The guard on the outside of a toy robot's forearm decorates it and holds a weapon or a shield, up to 20 g, that children pull off and push back on. One design for both arms, 200,000 a year, in see-through red.

Datum: elbow axis, at the arm's seam plane. The forearm has two 8 mm holes on its centre line, 15 and 27 mm below the elbow, where its surface is about 20 mm outboard. It is 39 mm from front to back at the elbow and 30 mm at 38 below.

The weapon has two round pegs at the same heights. Each is 5.14 mm across at its shoulder, 24.7 mm outboard, and 4.98 mm at 7.2 mm further in. They must hold by friction.

A band on the wrist's inner side meets us at the seam from 27.2 to 44.8 mm below the elbow. It is 35 mm from front to back near its lower edge. The fist starts 46 mm below the elbow, and its back is at most 15.2 mm outboard.

Friction has to hold the weapon, yet the guard itself must stay on. So two hollow studs do both jobs. Outside, they fit the forearm's 8 mm holes and are cemented there. Inside, they have tapered bores up to 0.01 mm smaller than the pegs, which wedge when pushed in and let go when pulled.

In bores 0.06 mm smaller, the pegs wouldn't go home. Fully seated, they would press on the bores with some 7.6 MPa, and at a friction of 0.3 the two together would need about 500 N. A child's 50 N would leave them over 2 mm short. So the bores are 5.13 mm across where the peg's shoulder sits. The peg is 0.01 mm larger there, and hardly at all at its tip. That makes some 0.7 MPa on average, and about 50 N seats the two. The bores' core pins start 0.03 mm thicker, as grinding can only narrow a bore, and are ground down to suit the first mouldings, as 0.01 mm there moves the peg by 0.5 mm.

I mould the guard in a clear ABS grade, tinted red; ABS takes cement. The wall is 1.6 mm.

The guard runs some 80 mm along the arm. Near the wrist its sides come down to the seam and meet the band, so the two form a cuff. Above that the sides are cut away in a curve, and only the outer face goes on past the elbow. This leaves the forearm's white shell in view. Below the cuff, too, the outer face runs on alone, some 16 mm over the back of the fist. A small raised oval and two short grooves finish the face.

Everything is symmetrical from front to back, so one mould serves both arms.

The model, in CadQuery:

```python
"""Forearm guard. Its two sockets are cemented in the forearm, and take the tapered pegs of the gun or the shield.
x points outboard and z up the arm. The elbow axis runs along x at y = 0, z = -42; the arm's seam plane is x = 19."""

import math
import cadquery as cq

DRAFT = math.tan(math.radians(1.5))
CORE_DRAFT = math.tan(math.radians(0.7))
PIN_DRAFT = math.tan(math.radians(0.6))
PEG_PLAY = 0.1

ARM_X = 19
GUARD_SOCKETS = [(0, -57), (0, -69)]
SOCKET_D = 8
BORE_D, BORE_H = 5.13, 24.7  # across the bores at the height of the pegs' shoulders, where the pegs are 0.01 larger
GUARD_WALL, GUARD_HEM, GUARD_CUFF = 1.6, -86.8, -69.2
GUARD_ROWS = [(-104, 16.1, 20.5), (-87, 17.6, 23), (-80, 17.4, 22.5), (-59, 21.4, 24.5), (-42, 21.8, 24.5), (-23, 18.6, 20.5)]


def toward(p, q, t):
    return tuple(a + (b - a) * t for a, b in zip(p, q))


def arch(a, h, corner, k, crown):
    """Poles of a half section from -a over the height h to a.
    corner: its width and height, k: its roundness."""
    c, ch = corner
    fit = min(1, 0.9 * a / c, 0.9 * h / (ch + crown))
    c, ch, crown = c * fit, ch * fit, crown * fit
    eave = h - crown
    knee = eave - ch
    p, q, roof = (a, knee), (a - c, eave), ((a - c) / 3, eave + crown * 4 / 3)
    fall = min(2 * crown / (a - c), 0.4 * ch / c)
    tip = (a, eave - fall * c * 0.8)
    half = [(a, 0), (a, knee / 3), (a, knee * 2 / 3), p, toward(p, tip, k), toward(q, tip, k), q, roof]
    return [(-x, y) for x, y in half] + half[::-1]


def lessened(corner, across, down, k):
    """The section's corners on a body that is smaller by across at its sides and by down in height."""
    share = 0.5 + 0.6 * k
    return tuple(max(c - by * share, c / 4) for c, by in zip(corner, (across, down)))


def curves(points):
    """The chain of cubic curves over a row of poles."""
    return [cq.Edge.makeBezier(points[i:i + 4]) for i in range(0, len(points) - 1, 3)]


def flat(edges):
    return cq.Face.makeFromWires(cq.Wire.assembleEdges(edges))


def strip(rows, base):
    """The skin over four rows of poles, lofted through its cross sections; base is the x of its open side."""
    sections = []
    for i in range(13):
        t = (1 - math.cos(math.pi * i / 12)) / 2
        weights = ((1 - t) ** 3, 3 * t * (1 - t) ** 2, 3 * t * t * (1 - t), t ** 3)
        points = [sum((p * w for p, w in zip(column, weights)), cq.Vector(0, 0, 0)) for column in zip(*rows)]
        sections.append(cq.Wire.assembleEdges([*curves(points), cq.Edge.makeLine(points[-1], points[0])]))
    faces = cq.Solid.makeLoft(sections).Faces()
    return [f for f in faces if f.geomType() != "PLANE" and f.Center().x > base + 0.01]


def body(rows, corner, k, crown, wall, start, end):
    """A drafted half body on the outer side of the seam plane, lofted along z through rows (z, half width, height).
    start, end: (depth, across, down, roundness) rounds or chamfers that end. wall: the same body that much further in;
    it then reaches 1 past the parting, so that a half shell is the one less the other."""
    sink, last = 1.0 * (wall > 0), len(rows) - 1

    def thick(n, i):
        lean = max(abs((rows[j + 1][i] - rows[j][i]) / (rows[j + 1][0] - rows[j][0])) for j in (n - 1, n) if 0 <= j < last)
        return wall * min(math.hypot(1, lean * 0.85), 1.7)

    def poles(s, a, h, corner):
        return [cq.Vector(x, s, y) for x, y in arch(a, h, corner, k, crown)]

    def between(p, q, t):
        return [u + (v - u) * t for u, v in zip(p, q)]

    def mean(p, q):
        return cq.Vector(*(2 * u * v / (u + v) if u * v > 1e-12 else 0 for u, v in zip(p.toTuple(), q.toTuple())))

    inner = [(s + wall * ((n == 0) - (n == last)), a - thick(n, 1), h - thick(n, 2) + sink) for n, (s, a, h) in enumerate(rows)]
    corner = lessened(corner, wall, wall, k)
    nets, caps = [poles(*r, corner) for r in inner], {}
    for n, j, how in ((0, 1, start), (last, last - 1, end)):
        roundness = how[3]
        depth, across, down = (max(v - wall * (0.5 + 0.6 * roundness), v / 4) for v in how[:3])
        s, a, h = inner[n]
        tip, edge = poles(s, a - across, h - down, lessened(corner, across, down, k)), nets[n]
        nets[n] = between(edge, nets[j], depth / abs(nets[j][0].y - s))
        if roundness:
            pair = [between(tip, edge, roundness), between(nets[n], edge, roundness)]
        else:
            pair = [between(tip, nets[n], t) for t in (1 / 3, 2 / 3)]
        caps[n] = [tip, *pair]

    steps = [b[0].y - a[0].y for a, b in zip(nets, nets[1:])]
    rates = [[(v - u) * (1 / d) for u, v in zip(a, b)] for a, b, d in zip(nets, nets[1:], steps)]
    slopes = [rates[0], *([mean(p, q) for p, q in zip(a, b)] for a, b in zip(rates, rates[1:])), rates[-1]]
    grid = caps[0] + [nets[0]]
    for n, d in enumerate(steps):
        grid.append([p + m * (d / 3) for p, m in zip(nets[n], slopes[n])])
        grid.append([p - m * (d / 3) for p, m in zip(nets[n + 1], slopes[n + 1])])
        grid.append(nets[n + 1])
    grid += caps[last][::-1]

    middle, length = (inner[0][0] + inner[-1][0]) / 2, inner[-1][0] - inner[0][0]
    tall = max(r[2] for r in inner)

    def draw(v, centre, size, h, slope):
        return v + (centre - v) * h * min(2 * slope / size, 0.4 / tall)

    grid = [[cq.Vector(ARM_X + p.z - sink, draw(p.x, 0, 2 * n[-1].x, p.z, 1.3 * DRAFT), draw(p.y, middle, length, p.z, DRAFT))
             for p in n] for n in grid]

    base = ARM_X - sink
    faces = [f for i in range(0, len(grid) - 1, 3) for f in strip(grid[i:i + 4], base)]
    rim = [e for f in faces for e in f.Edges() if max(abs(e.startPoint().x - base), abs(e.endPoint().x - base)) < 1e-4]
    chords = [cq.Edge.makeLine(n[0], n[-1]) for n in (grid[0], grid[-1])]
    faces += [flat([*curves(n), chord]) for n, chord in zip((grid[0], grid[-1]), chords)]
    faces.append(flat([*rim, *chords]))
    return cq.Workplane(obj=cq.Solid.makeSolid(cq.Shell.makeShell(faces)))


def rod(at, *profile):
    """A round feature along the pull, from (radius, height) pairs."""
    points = [(profile[0][1], 0), *((h, r) for r, h in profile), (profile[-1][1], 0)]
    return cq.Workplane("XZ", origin=(ARM_X, *at)).polyline(points).close().revolve(360, (0, 0, 0), (1, 0, 0))


def stud(at, d, tip, grip, root):
    """A drafted peg with a lead-in, that fits a hole of d at the height grip."""
    r = lambda h: (d - PEG_PLAY) / 2 + (h - grip) * PIN_DRAFT
    return rod(at, (r(tip) - 0.4, tip), (r(tip + 0.4), tip + 0.4), (r(root), root))


def guard_form(wall):
    return body(GUARD_ROWS, (8, 7), 0.35, 0.5, wall, start=(3, 4, 1.5, 0), end=(12, 9, 5, 0.5))


def guard_notches():
    """What is cut away above and below, seen from the front."""
    upper = [(ARM_X - 2, GUARD_CUFF), (ARM_X, GUARD_CUFF), (28.5, -67.5, 1), (35, -46, 30), (35.5, -36, 12), (32.5, -23), (32.5, -10), (ARM_X - 2, -10)]
    lower = [(ARM_X - 2, GUARD_HEM), (35, GUARD_HEM - 0.6, 3), (36, -110), (ARM_X - 2, -110)]
    notches = []
    for outline in (upper, lower):
        notch = cq.Workplane("XZ", origin=(0, 30, 0)).polyline([p[:2] for p in outline]).close().extrude(60)
        for x, z, r in (p for p in outline if len(p) > 2):
            notch = notch.edges(cq.selectors.NearestToPointSelector((x, 0, z))).fillet(r)
        notches.append(notch)
    return notches


room = guard_form(0.8)
guard = guard_form(0).cut(guard_form(GUARD_WALL))

# a panel that follows the surface
panel = (
    cq.Workplane("YZ", origin=(ARM_X + 15, 0, -33))
    .placeSketch(cq.Sketch().rect(6, 8).vertices().fillet(2.6))
    .extrude(45, taper=0.7)
)
guard = guard.union(panel.intersect(guard_form(-1)).cut(room))

# panel lines
floor = guard_form(0.4)
spread = 2 * 52 * CORE_DRAFT
for way in (1, -1):
    line = (
        cq.Workplane("YZ", origin=(ARM_X + 8, way * 13.25, -79.6))
        .rect(5.5, 0.8)
        .workplane(offset=52)
        .rect(5.5 + spread, 0.8 + spread)
        .loft(ruled=True)
    )
    guard = guard.cut(line.cut(floor))

for notch in guard_notches():
    guard = guard.cut(notch)

# sockets, ended inside the wall
for p in GUARD_SOCKETS:
    guard = guard.union(stud(p, SOCKET_D, 16, 18.8, 26).intersect(room))
for p in GUARD_SOCKETS:
    bore_r = BORE_D / 2 - (BORE_H - 15) * PIN_DRAFT
    guard = guard.cut(rod(p, (bore_r, 15), (bore_r + 12 * PIN_DRAFT, 27)))

result = guard
```
